Two lenses that concentrate a microscope's light on the slide need a mount that rises 5.3 mm in a fixed sleeve of 35 mm bore as it is turned 48 degrees, and stays where it is left. With the mount fully up, and heights taken from the sleeve's lower end, the slide's underside is at 38 mm; a moving stage comes within 12.8 mm of the axis from 26.2 mm upward, and its opening within 11.45 mm from 34.9 mm upward; an M3 pin, running in a slot of 40 mm lead in the sleeve, enters radially at 9 mm; and an iris housing of 43 mm bore hangs below, on three M1.6 radial screws 1.5 mm under the sleeve, at 25, 145 and 265 degrees from the pin, anticlockwise from above, with a 26 x 32 x 2 mm foam ring above its moving part. The top lens is 12 mm across with a 10 x 1 mm step, its flat face 12.2 mm above the upper rim of the 22 mm lower lens; immersion oil may reach it, and 20,000 mounts are required a year.

Everything here is round and must share one axis, so the mount is turned from 6061 bar. Black anodising keeps stray light down.

The outside runs in the sleeve with 0.04 mm of play. A 42.9 mm flange meets the sleeve's end and stops the rise with the top lens 0.3 mm under the slide, a gap that oil can fill.

The bores widen downward, so both lenses go in from below against shoulders and are cemented. The 10.1 mm mouth lets the top lens's step come flush.

Above, the body narrows to 22 mm and clears the stage opening by 0.45 mm at the end of its travel.

The slot climbs 40 / (π x 37.5) = 0.34, too steep for light friction to hold. A groove of 32.4 mm diameter therefore takes an O-ring of 1.5 mm cord in 1.3 mm of room, and its squeeze gives the drag. A 1.3 mm recess in the flange holds the foam ring.

CAD program (FreeCAD, mm):

```python
"""Condenser body. z = 0 is the floor under the microscope; the mount is drawn 2 mm below fully up, with the sleeve's lower end at z = 116."""

import FreeCAD as App
import Part
from FreeCAD import Vector
from math import cos, radians, sin

BACK = Vector(1, 0, 0)
PITCH = {1.6: 0.35, 3: 0.5}
RUN = 0.04
SLEEVE_BORE = 35
SPIRAL_Z = 123
CONDENSER_TOP = 151.7
IRIS_Z = (106.5, 114)
IRIS_BORE = 43
IRIS_LID = 111
IRIS_SCREWS = (205, 325, 85)


def polar(r, angle):
    return r * cos(radians(angle)), r * sin(radians(angle))


def revolved(profile):
    """Corners (diameter, height), turned about z."""
    points = [Vector(d / 2, 0, z) for d, z in profile]
    face = Part.Face(Part.makePolygon(points + points[:1]))
    return face.revolve(Vector(0, 0, 0), Vector(0, 0, 1), 360)


def tapped(at, along, size, depth):
    """The tool for a tapped hole: thread, core and drill point."""
    step = PITCH[size]
    core = round(size - step, 2)
    end = depth + 2 * step
    tool = revolved([(0, 1), (size, 1), (size, -depth), (core, -depth), (core, -end), (0, -end - 0.3 * core)])
    return tool.transformed(App.Placement(at, App.Rotation(Vector(0, 0, 1), -along)).toMatrix())


FOAM, FOAM_SEAT = (26, 32, 2), IRIS_LID + 1.3  # bore, outside, thickness; it drags on the iris ring
CONDENSER_RING = (132.3, 134.3, SLEEVE_BORE - 2.6)  # groove of the O-ring that gives it drag
CONDENSER_SEAT = 139.5  # an Abbe pair of f 8, which the open iris fills to NA 1.25; the top lens is flush, to be oiled to the slide
# outer and inner profile, both from the top down
CONDENSER = ([(20.5, CONDENSER_TOP), (22, CONDENSER_TOP - 0.7), (22, 146), (25, 144.5), (25, 139.7), (SLEEVE_BORE - RUN, 135.5), (SLEEVE_BORE - RUN, CONDENSER_RING[1]), (CONDENSER_RING[2], CONDENSER_RING[1]),
              (CONDENSER_RING[2], CONDENSER_RING[0]), (SLEEVE_BORE - RUN, CONDENSER_RING[0]), (SLEEVE_BORE - RUN, IRIS_Z[1]), (IRIS_BORE - 0.1, IRIS_Z[1]), (IRIS_BORE - 0.1, IRIS_LID)],
             [(10.1, CONDENSER_TOP), (10.1, CONDENSER_TOP - 1), (12.1, CONDENSER_TOP - 1), (12.1, 149.2), (17, 149.2), (17, 143.2), (20.8, 143.2), (20.8, CONDENSER_SEAT), (22.05, CONDENSER_SEAT),
              (22.05, FOAM_SEAT), (FOAM[1] + 0.2, FOAM_SEAT), (FOAM[1] + 0.2, IRIS_LID)])
IRIS_SCREW_Z = (IRIS_LID + IRIS_Z[1]) / 2
CONDENSER_HOLES = ([tapped(Vector(*polar(IRIS_BORE / 2, a), IRIS_SCREW_Z), Vector(*polar(-1, a), 0), 1.6, 3.2) for a in IRIS_SCREWS]
                   + [tapped(Vector(-SLEEVE_BORE / 2, 0, SPIRAL_Z), BACK, 3, 6)])

outside, inside = CONDENSER
body = revolved(outside + inside[::-1])
for hole in CONDENSER_HOLES:
    body = body.cut(hole)

result = body
Part.show(result)
```
